We need the plate that joins a prosthetic hand to its bending wrist. The datum is the centre of the hand's flat underside, x forward, z up, in mm.

- Above: the hand's foot, with M2.5 threads at (8, -14), (-10.2, -14), (8, 13.5) and (-8, 13.5).
- Below: a rocker with its flat top at z -3.5 and M2.5 threads at (±9, ±5.2). It is 16 wide in y, and 24 wide within x ±5.
- The rocker turns about a y axis at z -10. The plate must stop it at 32 degrees each way, against bars with top faces at z -14.03 from x ±13.6 outward.
- Leads come up through a slot in the rocker, x ±11.2 and y ±2.3, and pass through into a channel in the foot, x -7 to 5, which runs from y 3 out through the foot's -y side.
- A soft skin has an inner lip 1.2 thick, its upper face at z -0.8. The plate must hold it all round.
- The joint carries 20.3 N m, forward or back. Sweat gets in. 300 a year.

The stop angle sets the length. An edge at x ±18 on the plate's underside comes down to 10 - 6.5 cos 32° + 18 sin 32° = 14.03 mm below the datum at 32 degrees, which is where the bars lie. The front and back edges are straight for 10 mm, so they land on a line. In y the plate is 46 mm long with round ends, which the skin's lip can follow without a corner.

A groove 1.2 mm high and 1.2 mm deep runs round the whole rim for that lip.

The rocker's screws go in from above and the foot's from below, where their heads lie clear beside the rocker. All are countersunk, because both faces carry a neighbour or pass close to one. The 3.5 mm thickness leaves 2 mm under each head. A 12 × 6.5 mm window passes the leads.

It is milled from 7075 aluminium, since the edges strike the bars. Bare 7075 pits in sweat, the more so against a steel rocker and steel screws, so the milled plate is anodised all over, 20 µm thick and sealed; that narrows the groove by only 0.02 mm. The two edges that strike the bars will wear bare in time, and are to be looked at for pits whenever the skin is changed.

The model, in CadQuery:

```python
"""Upper plate. Its front and back edge meet the bars at 32 degrees, and the groove in its rim anchors the skin. Sizes are before anodising."""

import cadquery as cq


def corners(x, y):
    return [(x, y), (-x, y), (-x, -y), (x, -y)]


CLEAR = {1.6: 1.8, 2: 2.2, 2.5: 2.7, 3: 3.2}
SUNK_HEAD = 2.24  # ISO 10642 head over thread diameter
ROCKER_SCREWS = corners(9, 5.2)
PLATE, PLATE_T = (36, 46), 3.5
CHANNEL_X = (-7, 5)
WINDOW_Y = (-3.5, 3)
PLATE_GROOVE = 1.2, 0.8  # for the skin's lip: width and depth, and how far under the top
FOOT_SCREWS = [(8, -14), (-10.2, -14), (8, 13.5), (-8, 13.5)]

groove = (
    cq.Workplane("XY", origin=(0, 0, -sum(PLATE_GROOVE)))
    .slot2D(PLATE[1], PLATE[0], 90)
    .slot2D(PLATE[1] - 2 * PLATE_GROOVE[0], PLATE[0] - 2 * PLATE_GROOVE[0], 90)
    .extrude(PLATE_GROOVE[0])
)

window = (
    cq.Workplane("XY", origin=(sum(CHANNEL_X) / 2, sum(WINDOW_Y) / 2, -PLATE_T))
    .rect(CHANNEL_X[1] - CHANNEL_X[0], WINDOW_Y[1] - WINDOW_Y[0])
    .extrude(PLATE_T)
    .edges("|Z")
    .fillet(2.1)
)

# seen from below, y runs the other way
underside = cq.Plane(origin=(0, 0, -PLATE_T), xDir=(1, 0, 0), normal=(0, 0, -1))

plate = (
    cq.Workplane("XY", origin=(0, 0, -PLATE_T))
    .slot2D(PLATE[1], PLATE[0], 90)
    .extrude(PLATE_T)
    .cut(groove)
    .cut(window)
    .copyWorkplane(cq.Workplane("XY"))
    .pushPoints(ROCKER_SCREWS)
    .cskHole(CLEAR[2.5], 2.5 * SUNK_HEAD, 90)
    .copyWorkplane(cq.Workplane(underside))
    .pushPoints([(x, -y) for x, y in FOOT_SCREWS])
    .cskHole(CLEAR[2.5], 2.5 * SUNK_HEAD, 90)
)

result = plate
```
